The head of an indoor camera car is a ball of about 90 mm, and this is its dark upper part, removable for service. From the ball's centre (z up, y rearward), it meets a white bowl at z -5, where the outside radius is 45.2 mm; the bowl has a locating lip of 44.1 mm radius, 1.3 mm high and left out in front between x ±22, a round cut-out of 19.4 mm radius in front, and four catch bars at y ±20 with edges at x ±31.7 and undersides at z -10. Inside, a camera drum 36 mm wide and of 42.2 mm radius tilts from 10° down to 55° up; its lens must always see out, and its lamps, 8 mm across at x ±10.6 and 15 mm above the lens, up to 28°. A speaker 20 mm across and 4 mm deep sits on the left as one faces the camera, at negative x; 50,000 a year.

I mould it in gloss black PC-ABS, which is tougher than plain ABS for hooks that must flex more than once. The wall is 2 mm thick with an inner radius of 43 mm, which leaves the drum about 0.8 mm.

The window is 29.4 mm wide inside, just enough for the lamps, and its round ends are 48° apart. Its edge is bevelled outward, so the tool can shut off there. The front runs on below the seam as a round chin that fills the bowl's cut-out.

Screws would show on a ball, so four hooks reach down to the bars. Their barbs are 0.8 mm deep, and a 33° ramp lets the shell come off by hand; I estimate a pull of 40 N, to be tested. The chin reaches some 1.8 mm behind the drum's front, so once the shell is clear of the lip it must be drawn at least 2 mm forward as it rises, not pulled straight up. Ribs tie the hooks to the wall and stop 13 mm above the catch, so that the rest can bend. Nineteen 1.2 mm holes let the speaker's sound out.

The model, in build123d:

```python
"""Upper shell."""

from functools import cache
from math import cos, radians, sin, sqrt, tan
from build123d import *

DRAFT = 0.6
BALL_R = 45
SHELL = 2
SEAM = -5
BOWL_R, BOWL_DROP = 45.3, 1.5  # the bowl is a sphere about a slightly lower centre
CHIN_R = 19.3
CHIN_BACK = -40.3
WINDOW_IN, WINDOW_OUT, WINDOW_SWEEP = 14.7, 16.4, 48  # half widths inside and outside; angle between the round ends
LIP_R, LIP_H, LIP_END = 44.1, 1.3, 22
HOOK_X, HOOK_Y, HOOK_W, HOOK_TIP, HOOK_CATCH, HOOK_BARB, HOOK_NOTCH = 32.5, 20, 4, -13, -10, 0.8, 3.9
HOOK_T, HOOK_ROOT = 1.8, 3.3
HOOK_RAMP = 33  # the barbs' slope, which lets the shell go at a pull of some 40 N
SPEAKER_TURN, SPEAKER_RISE, SPEAKER_SEAT = 5, 16, 41.2
SPEAKER_R = 10
VENT_R, VENT_PITCH = 0.6, 3.5
SLOPE = tan(radians(DRAFT))
SEAM_R = sqrt(BOWL_R**2 - (SEAM + BOWL_DROP) ** 2)
HOOKS = [(sx, sy * HOOK_Y) for sx in (-1, 1) for sy in (-1, 1)]
SPEAKER_WAY = Vector(-cos(radians(SPEAKER_TURN)) * cos(radians(SPEAKER_RISE)), sin(radians(SPEAKER_TURN)) * cos(radians(SPEAKER_RISE)), sin(radians(SPEAKER_RISE)))
SPEAKER_AT = SPEAKER_WAY * SPEAKER_SEAT
ADD, CUT, KEEP = Mode.ADD, Mode.SUBTRACT, Mode.INTERSECT
ON_BASE = (Align.CENTER, Align.CENTER, Align.MIN)


def point(axis, level, u, v):
    return Vector({"x": (level, u, v), "y": (u, level, v), "z": (u, v, level)}[axis])


def across(axis, level):
    return {"x": Plane.YZ.offset(level), "y": Plane.XZ.offset(-level), "z": Plane.XY.offset(level)}[axis]


def draw_out(sketch, axis, start, end, taper=0, mode=ADD):
    """Extrudes a sketch that lies at start as far as end; it narrows by the taper."""
    way = point(axis, 1 if end > start else -1, 0, 0)
    faces = [face if face.normal_at().dot(way) > 0 else -face for face in sketch.faces()]
    extrude(faces, abs(end - start), dir=way, taper=taper, mode=mode)


def prism(axis, start, end, corners, taper=0, mode=ADD, radius=0):
    with BuildSketch(across(axis, start)) as outline:
        Polygon(*corners, align=None)
        if radius:
            fillet(outline.vertices(), radius)
    draw_out(outline.sketch, axis, start, end, taper, mode)


def block(axis, start, end, u0, u1, v0, v1, taper=0, mode=ADD, radius=0):
    u0, u1, v0, v1 = *sorted((u0, u1)), *sorted((v0, v1))
    prism(axis, start, end, [(u0, v0), (u1, v0), (u1, v1), (u0, v1)], taper, mode, radius)


def rounds(axis, start, end, places, radius, end_radius=None, mode=ADD):
    """Pins, bosses or holes from start to end; conical if the end has a radius of its own."""
    way, length = point(axis, 1 if end > start else -1, 0, 0), abs(end - start)
    with Locations(*[Plane(point(axis, start, u, v), z_dir=way).location for u, v in places]):
        if end_radius is None:
            Cylinder(radius, length, align=ON_BASE, mode=mode)
        else:
            Cone(radius, end_radius, length, align=ON_BASE, mode=mode)


def on_circle(radius, angle, centre=(0, 0)):
    return (centre[0] + radius * cos(radians(angle)), centre[1] + radius * sin(radians(angle)))


@cache
def head_form(inset):
    """The ball: a sphere above, and a short cone of draft down to the seam. Below it the outside takes the bowl's curve, and the inside runs on with draft."""
    top, foot = BALL_R - inset, -CHIN_R - 3
    waist = (SEAM_R - inset, SEAM)
    curve = [(sqrt(BOWL_R**2 - (z + BOWL_DROP) ** 2), z) for z in ((SEAM + foot) / 2, foot)]
    with BuildPart() as form:
        with BuildSketch(Plane.YZ):
            with BuildLine():
                ThreePointArc((0, top), on_circle(top, 45), on_circle(top, 1.2))
                Line(on_circle(top, 1.2), waist)
                below = Line(waist, (waist[0] + (SEAM - foot) * SLOPE, foot)) if inset else ThreePointArc(waist, *curve)
                Polyline(below @ 1, (0, foot), (0, top))
            make_face()
        revolve(axis=Axis.Z)
    return form.part


@cache
def window_form():
    """The window's bevel: two half cones and the sweep between them."""
    inner, outer = Vector(WINDOW_IN, -sqrt((BALL_R - SHELL) ** 2 - WINDOW_IN**2)), Vector(WINDOW_OUT, -sqrt(BALL_R**2 - WINDOW_OUT**2))
    near, far = inner - (outer - inner) * 0.8, inner + (outer - inner) * 2.4
    half = [(0, near.Y), (near.X, near.Y), (far.X, far.Y), (far.X, -BALL_R - 2), (0, -BALL_R - 2)]
    with BuildPart() as end:
        with BuildSketch():
            Polygon(*half, align=None)
        revolve(axis=Axis.Y, revolution_arc=180)
    with BuildPart() as form:
        with BuildSketch():
            Polygon(*half[1:4], *[(-x, y) for x, y in half[3:0:-1]], align=None)
        revolve(axis=Axis((0, 0, 0), (-1, 0, 0)), revolution_arc=WINDOW_SWEEP)
        add(end.part)
        add(end.part.rotate(Axis.Y, 180).rotate(Axis.X, -WINDOW_SWEEP))
    return form.part


def vent_places():
    with BuildSketch(mode=Mode.PRIVATE):
        grid = HexLocations(VENT_PITCH / 2, 7, 7, align=None).local_locations
    middle = grid[24].position
    spots = [spot.position - middle for spot in grid]
    return [(SPEAKER_AT.Y + spot.X, SPEAKER_AT.Z + 0.6 + spot.Y) for spot in spots if spot.length < 2.1 * VENT_PITCH]


def hook_notch(side, front, back, reach, mode):
    """The notch over a hook's barb; its floor is a ramp."""
    root, nose, past = HOOK_X - HOOK_BARB - 0.1, HOOK_X - HOOK_BARB, HOOK_X + 0.2
    ramp = lambda x: HOOK_CATCH - (x - nose) * tan(radians(HOOK_RAMP))
    corners = [(root, ramp(root)), (past, ramp(past)), (reach, ramp(past)), (reach, HOOK_CATCH + HOOK_NOTCH), (root, HOOK_CATCH + HOOK_NOTCH)]
    prism("y", front, back, [(side * x, z) for x, z in corners], mode=mode)


@cache
def make_upper_shell():
    with BuildPart() as fittings:
        # Land for the speaker, with a sound channel and two locating ribs
        with Locations(Plane(SPEAKER_AT, z_dir=SPEAKER_WAY).location):
            Cylinder(SPEAKER_R + 4, 5, align=ON_BASE)
        with BuildSketch(across("x", -BALL_R - 5)) as channel:
            with Locations((SPEAKER_AT.Y, SPEAKER_AT.Z - 10)):
                SlotCenterToCenter(20, 16.6, rotation=90)
        draw_out(channel.sketch, "x", -BALL_R - 5, -30, mode=CUT)
        for side in (-1, 1):
            y = SPEAKER_AT.Y + side * (SPEAKER_R + 0.9) - 0.2
            block("z", 32, 8, -44, -37.2 + side * 0.9, y - 0.7, y + 0.7, DRAFT)
        # Snap hooks, each tied to the wall by a rib
        for side, y in HOOKS:
            rise = 32 - HOOK_TIP
            grow = rise * SLOPE
            block("z", 32, HOOK_TIP, side * (HOOK_X - HOOK_T - grow), side * (HOOK_X + grow), y - HOOK_W / 2 - grow, y + HOOK_W / 2 + grow, DRAFT)
            block("z", 26, HOOK_ROOT, side * (HOOK_X - 1), side * 41, y - 0.72, y + 0.72, DRAFT)
            lead = [(HOOK_X - HOOK_BARB - 0.1, HOOK_TIP - 0.1), (HOOK_X + 1, HOOK_TIP - 0.1), (HOOK_X + 1, HOOK_TIP + 3.6)]
            prism("y", y - 3, y + 3, [(side * x, z) for x, z in lead], mode=CUT)
            hook_notch(side, y - 3, y + 3, HOOK_X + 1, CUT)
        add(head_form(SHELL / 2), mode=KEEP)
    with BuildPart() as kept:
        rounds("z", SEAM, BALL_R + 1, [(0, 0)], BALL_R + 2)
        rounds("y", -30, -BALL_R - 2, [(0, 0)], CHIN_R)
    with BuildPart() as rebate:
        rounds("z", SEAM - 1, SEAM + LIP_H + 0.1, [(0, 0)], LIP_R + 0.1, LIP_R + 0.05)
        block("z", SEAM - 2, 0, -LIP_END + 0.3, LIP_END - 0.3, -50, 0, mode=CUT)
    with BuildPart() as room:  # flat behind the chin, so that the core can leave
        add(head_form(SHELL))
        prism("x", -25, 25, [(CHIN_BACK + 30 * SLOPE, 30), (CHIN_BACK - 30 * SLOPE, -30), (-50, -30), (-50, 30)], mode=CUT)
    with BuildPart() as shell:
        add(head_form(0))
        add(room.part, mode=CUT)
        add(kept.part, mode=KEEP)
        add(window_form(), mode=CUT)
        add(rebate.part, mode=CUT)
        add(fittings.part)
        rounds("x", -BALL_R - 1, -36, vent_places(), VENT_R, mode=CUT)
    return shell.part


result = make_upper_shell()
```
